Two flat guard tiers run round a drone's propellers, one above the other. This part joins them and keeps them parallel.

- The facing surfaces of the tiers are 47 mm apart.
- Each tier is 2 mm thick and has a 3.2 mm hole on the part's axis, in a pad that may be as small as 6 mm wide.
- Blade tips pass 13.4 mm from the axis at mid-height. At least 10 mm of air must remain.
- Load: 30 N pressed down on the upper tier, taken by one post. Knocks from the side also occur.
- It should be light, since it sits far out on the aircraft.
- Outdoors, dry. 480 a year.

A round post with a thread in each end needs no loose nuts, and 480 a year suits a lathe. It is 6061, anodised.

The ends are 6 mm in diameter, which leaves 1.5 mm of wall round the M3 thread. An M3 x 6 screw enters 4 mm after passing the 2 mm tier; the thread is 6 mm deep, so the screw clamps before it bottoms.

Between the ends the post is turned down to 5 mm. This saves mass and leaves 13.4 - 2.5 = 10.9 mm to the blade tips. The waist begins 9 mm from each end, while the drill point stops at 8.25 mm, so the hole ends before the waist. Short cones join the two diameters.

Under 30 N the waist sees 30 / 19.6 = 1.5 MPa. The length of 47 mm is the gap between the tiers.

The part in CadQuery (millimetres):

```python
"""Guard post."""

import cadquery as cq

POST_H, POST_D, POST_WAIST, POST_END, POST_TAP = 47, 6, 5, 7, 6


def turned(points):
    """A half section (radius, z) for a revolve about Z."""
    return cq.Workplane("XZ").polyline(points).close()


def post_profile():
    """Half of a guard post's flank, from its waist to its end."""
    end = POST_H / 2
    return [(POST_WAIST / 2, end - POST_END - 2), (POST_D / 2, end - POST_END), (POST_D / 2, end - 0.3), (POST_D / 2 - 0.3, end)]


def blind_thread(d, core, face, depth, way=-1):
    """The half section of a tapped hole, from its mouth to the drill's point."""
    return [(d / 2, face), (d / 2, face + way * depth), (core / 2, face + way * depth), (core / 2, face + way * (depth + 1.5)),
            (0, face + way * (depth + 1.5 + 0.3 * core))]


half = [*post_profile(), *blind_thread(3, 2.5, POST_H / 2, POST_TAP)]
post = turned([*half, *((r, -z) for r, z in reversed(half))]).revolve(360, (0, 0, 0), (0, 1, 0))

result = post
```
